Design the front wall of the box around a seed meter; 500 a year. It keeps spray out and links the box's sides to the chassis inside.

Datum: box centre, at its underside. y points forward, z up.
- Side panels: inner faces at x = ±50.5, reaching forward to y = 101.7. M3 screws come in through them at y = 91, z = 20 and 150. Each turns inward at the bottom as a 1.2 mm floor with a 1.2 mm inside bend radius, leaving a gap 30 mm wide in the middle.
- A knuckle of 14 mm radius turns in that gap about y = 60, z = 15. Its neck and tube socket hang down through the gap, reach forward to y = 72 and swing aft. Close the gap ahead of it.
- Chassis flange: front face at y = 100.5, M3 threads at x = 37.5, z = 70 and 150.
- A 12 mm panel socket at x = -32, z = 150.
- The hopper comes down to z = 172, 98 mm wide, with its front at y = 99, up to 1.5 mm out of place. Cover its front to z = 190.

One piece of 1.2 mm 5052 does it, with four bends. Two side returns, 18 mm long, lie inside the side panels and hold clinch nuts for their screws, since 1.2 mm is too thin to tap.

The returns stop at z = 170. Higher up they would stand 0.3 mm from a hopper that can be 1.5 mm out of place. The front face alone goes on to 190 and overlaps the hopper. Cut back with the returns to x = ±47.5, it would leave a slot 3 mm wide and 20 mm high beside each side panel, open to spray. So from z = 171.5 up it runs on flat to x = ±50.3, 0.2 mm from the panels. Only a relief slit 1.5 mm high and 3 mm wide stays open over each return. At the bottom the wall's corners start at z = 2.6, just above the side panels' bends, which end at 2.4. The floor's upper face is at 1.2, so a whole foot at that height would leave a 1.4 mm slit open on each side of the tongue. Only the corners need it: from x = 16 to 47.5 on each side, the face comes down to z = 1.6, 0.4 mm above the floor. A slit 1.5 mm wide on each side of the tongue relieves its bend.

A tongue 29 mm wide turns back from the foot and fills the floor's gap with 0.5 mm a side. Ended flat at y = 75, 3 mm ahead of the hanging tube socket, it would be 1 mm from the knuckle's round only in plan: the round falls back toward the floor, and with the tube swung aft 6.4 mm would stay open there, where some spray can come up. So the fourth bend turns the tongue's end up and aft at 45°, as a lip with its tip at y = 72, z = 4.5. That leaves 2 mm to the round, and 2 mm to the hanging neck, which reaches y = 70. The socket, which reaches 72, hangs below the floor, and both swing away from the lip. An upright lip at y = 75 would do less: with the tube aft, the knuckle's seed inlet faces forward, and its rim would be 5 mm from that lip. It is 2 mm from this one.

The face has clearance holes for the two chassis screws and a 12.2 mm hole for the socket. Laser and press brake suit 500 a year. Cut edges are broken by 0.2 mm on a brush, so that the powder coat covers them.

The part in build123d (millimetres):

```python
"""Fore wall. A tongue at its foot shuts the floor ahead of the knuckle."""

from build123d import *

M3_CLEAR = 3.4
M3_CLINCH = 4.2
HOPPER_W = 98
WAIST = 99
HOPPER_FOOT = 172
HOUSING_PLAY = 1.5
HOUSING_X, HOUSING_Y = HOPPER_W / 2 + HOUSING_PLAY, WAIST + HOUSING_PLAY    # the housing's inside
SKIN_T, HOUSING_H, RETURN_L, TUBE_WAY = 1.2, 190, 18, 30
EDGE_BREAK = 0.2                    # the panels' cut edges are brushed before they are coated
PANEL_SCREWS = (91, (20, 150))
ROW_SOCKET = (-32, 150)
PLATE_W = 26.5
FLANGE_W = PLATE_W + 11
WALL_SCREWS = (70, 150)
DROP_Y = 60
KNUCKLE_R = 14
LIP_Y, LIP_H = DROP_Y + KNUCKLE_R - 2, 4.5      # tip of the tongue's lip, 2 mm from the knuckle
RELIEF = 1.5                        # slits beside the bends
FACE_PLAY, FACE_FOOT = 0.2, 1.6     # the flat face stops short of the side panels, and above their floor
FACE_LAP = 5                        # the face's flat strips run into the bent wall, to join it in the model
UP = (Align.CENTER, Align.CENTER, Align.MIN)
CUT = Mode.SUBTRACT


def both(points):
    """The points and their mirror images across x = 0."""
    return [(s * x, *rest) for x, *rest in points for s in (-1, 1)]


def creases(part):
    """The edges in which two faces stand at an angle, each with whether it is an inside corner."""
    sides, found = {}, []
    for face in part.faces():
        for edge in face.edges():
            sides.setdefault(edge, []).append((edge, face))
    for (edge, first), (_, second) in (pair for pair in sides.values() if len(pair) == 2):
        a, b = first.normal_at(edge @ 0.5), second.normal_at(edge @ 0.5)
        if a.dot(b) < 0.99:
            found.append((edge, a.cross(b).dot(edge % 0.5) < 0))
    return found


def bent(points, thickness, plane=Plane.XY):
    """The section of a bent sheet: points follow its outside, the metal lies to their left, the inside radius is one thickness."""
    with BuildSketch(plane) as section:
        with BuildLine():
            FilletPolyline(*points, radius=2 * thickness)
            offset(amount=thickness, side=Side.LEFT)
        make_face()
    return section.sketch


def cut_edges(panel):
    """Both edges of a panel's cut outline."""
    return [edge for edge, inside in creases(panel) if not inside and not edge.is_closed and abs(edge.length - SKIN_T) > 0.01]


def end_wall():
    """A wall at +y with two returns, which stop short of the hopper. Flat strips complete its face."""
    x, y, low = HOUSING_X, HOUSING_Y + SKIN_T, 2 * SKIN_T + 0.2
    with BuildPart() as wall:
        extrude(bent([(x, y - RETURN_L), (x, y), (-x, y), (-x, y - RETURN_L)], SKIN_T, Plane.XY.offset(low)), HOUSING_H - FACE_LAP - low, dir=(0, 0, 1))
        with Locations(*both([(x, y, HOPPER_FOOT - 2)])):
            Box(5 * SKIN_T, 2 * RETURN_L + 2, HOUSING_H, align=UP, mode=CUT)
        with Locations(Plane.YZ), Locations(*[(PANEL_SCREWS[0], z) for z in PANEL_SCREWS[1]]):
            Hole(M3_CLINCH / 2)
    return wall.part


y = HOUSING_Y + SKIN_T
with BuildPart() as wall:
    add(end_wall())
    chamfer(cut_edges(wall.part), EDGE_BREAK)
    # The face's flat strips: over the returns, and at the foot between the corners and the tongue's relief slits
    near, far, high = TUBE_WAY / 2 - 0.5 + RELIEF, HOUSING_X - 2.5 * SKIN_T, HOPPER_FOOT - 2 + RELIEF
    for x, width, low, top in [(0, 2 * (HOUSING_X - FACE_PLAY), high, HOUSING_H), *both([((near + far) / 2, far - near, FACE_FOOT, FACE_FOOT + FACE_LAP)])]:
        with BuildPart() as strip:
            with Locations((x, y - SKIN_T / 2, (low + top) / 2)):
                Box(width, SKIN_T, top - low)
            chamfer(cut_edges(strip.part), EDGE_BREAK)
    with BuildPart() as tongue:
        # Its end turns up and aft at 45 degrees, as a lip toward the knuckle
        extrude(bent([(LIP_Y, LIP_H), (LIP_Y + LIP_H, 0), (y, 0), (y, 4 * SKIN_T)], SKIN_T, Plane.YZ), TUBE_WAY / 2 - 0.5, both=True)
        chamfer(cut_edges(tongue.part), EDGE_BREAK)
    with Locations(Plane.XZ.offset(-y)):
        with Locations(*[(FLANGE_W, z) for z in WALL_SCREWS]):
            Hole(M3_CLEAR / 2, 2)
        with Locations(ROW_SOCKET):
            Hole(6.1, 2)                                    # M12 panel socket

result = wall.part
```
